Design the bracket that carries the tilt worm of a welding positioner. Datum: the worm's axis, and the point on it below the worm wheel's centre.
- The axis runs front to rear, 19 mm from the flat face of an upright.
- The upright has two vertical slots for M8, 9 x 12 mm, 23 mm above the axis, 18 mm in front and 40 mm behind.
- The worm, 30 mm across, reaches from 12 mm in front to 22 mm behind. A thrust bearing 26 mm across and 9 mm thick follows it.
- The 12 mm shaft runs in three flanged bushes: 18 mm outside, 12 mm long including a 3 mm flange of 24 mm. Two of them are behind the worm. A collar on the shaft, 28 mm across and 11 mm wide, runs against the flange of the rearmost one.
- The wheel's near face is 12 mm from the upright; its teeth come down to 11 mm above the axis.
- Thrust: 1,180 N to the rear, 430 N downward.
- The mesh must be adjustable. 600 a year.

One solid piece keeps the bush bores in line, so the bracket is milled from S235 and both lugs are reamed to 18 mm in one pass.

The front lug is 9 mm long, just the body of one bush. The rear lug is 26 mm long, holds two bushes and takes the thrust. The 1,180 N acts 9 mm above the back bar; on a section 24 mm wide and 26 mm deep that is about 4 MPa.

The worm comes within 4 mm of the upright, so the back is open beneath it. What joins the lugs is a bar from 14 to 32 mm above the axis. It is 10 mm thick, which leaves 2 mm to the wheel in a 12 mm gap.

Two M8 threads in that bar match the upright's slots. With the screws loose, the whole bracket moves up or down 1.5 mm to set the backlash; tightened, their friction holds it.

The model, in FreeCAD:

```python
"""Worm bracket. Lies on the upright at z = 0; the worm runs along x at y = 0, with the front at +x."""

import FreeCAD as App
import Part
from FreeCAD import Vector

UPRIGHT_X = 137
TRUNNION_SEAT = 0.5
TRUNNION_T = 9
WHEEL_W = 14
WHEEL_HUB_L = 5.5
WORM_PITCH_D = 26
WORM_L = 24
WORM_HUB_L = 10
WORM_END = WORM_L / 2 + WORM_HUB_L
WORM_BUSH = (12, 18, 12, 24, 3)
THRUST_BEARING = (12, 13, 26, 9)
FRONT_LUG, REAR_LUG_L = (-26, -17), 26
REAR_LUG_FROM = WORM_END + THRUST_BEARING[3] + WORM_BUSH[4]
REAR_LUG = (REAR_LUG_FROM, REAR_LUG_FROM + REAR_LUG_L)  # it holds the shaft endwise, between thrust bearing and collar
LUG_R, BRACKET_T, BRACKET_TOP = 12, 10, 32
BRACKET_SCREWS = (-18, 40)
BRACKET_SCREW_UP = 23
WORM_WAY = WORM_PITCH_D / 2 + 1  # from the worm's axis up to the bar that joins the lugs
HEAD_RIGHT = 97
WHEEL_X = HEAD_RIGHT - TRUNNION_SEAT + TRUNNION_T + WHEEL_HUB_L
WORM_X = WHEEL_X + WHEEL_W / 2
WORM_OFF = UPRIGHT_X - WORM_X
BRACKET_LUGS = [(-end, -start) for start, end in (REAR_LUG, FRONT_LUG)]
BRACKET_THREADS = [(-y, BRACKET_SCREW_UP) for y in BRACKET_SCREWS]

(rear_end, gap_from), (gap_to, front_end) = BRACKET_LUGS
peak, corner = WORM_OFF + LUG_R, LUG_R / 2

profile = [(-LUG_R, 0), (BRACKET_TOP, 0), (BRACKET_TOP, BRACKET_T), (LUG_R, BRACKET_T), (LUG_R, peak - corner), (corner, peak), (-corner, peak), (-LUG_R, peak - corner)]
points = [Vector(rear_end, y, z) for y, z in profile]
bracket = Part.Face(Part.makePolygon(points + points[:1])).extrude(Vector(front_end - rear_end, 0, 0))

gap = Part.makeBox(gap_to - gap_from, 2 * BRACKET_TOP, BRACKET_T, Vector(gap_from, WORM_WAY - 2 * BRACKET_TOP, 0))
upright_edges = [e for e in gap.Edges if abs(e.CenterOfMass.z - BRACKET_T / 2) < 0.01]
bracket = bracket.cut(gap.makeFillet(4.5, upright_edges))
bracket = bracket.cut(Part.makeBox(gap_to - gap_from, 2 * BRACKET_TOP, peak, Vector(gap_from, -BRACKET_TOP, BRACKET_T)))

bracket = bracket.cut(Part.makeCylinder(WORM_BUSH[1] / 2, front_end - rear_end + 2, Vector(rear_end - 1, 0, WORM_OFF), Vector(1, 0, 0)))
for x, y in BRACKET_THREADS:
    bracket = bracket.cut(Part.makeCylinder(8 / 2, BRACKET_T + 2, Vector(x, y, -1)))

result = bracket.removeSplitter()
Part.show(result)
```
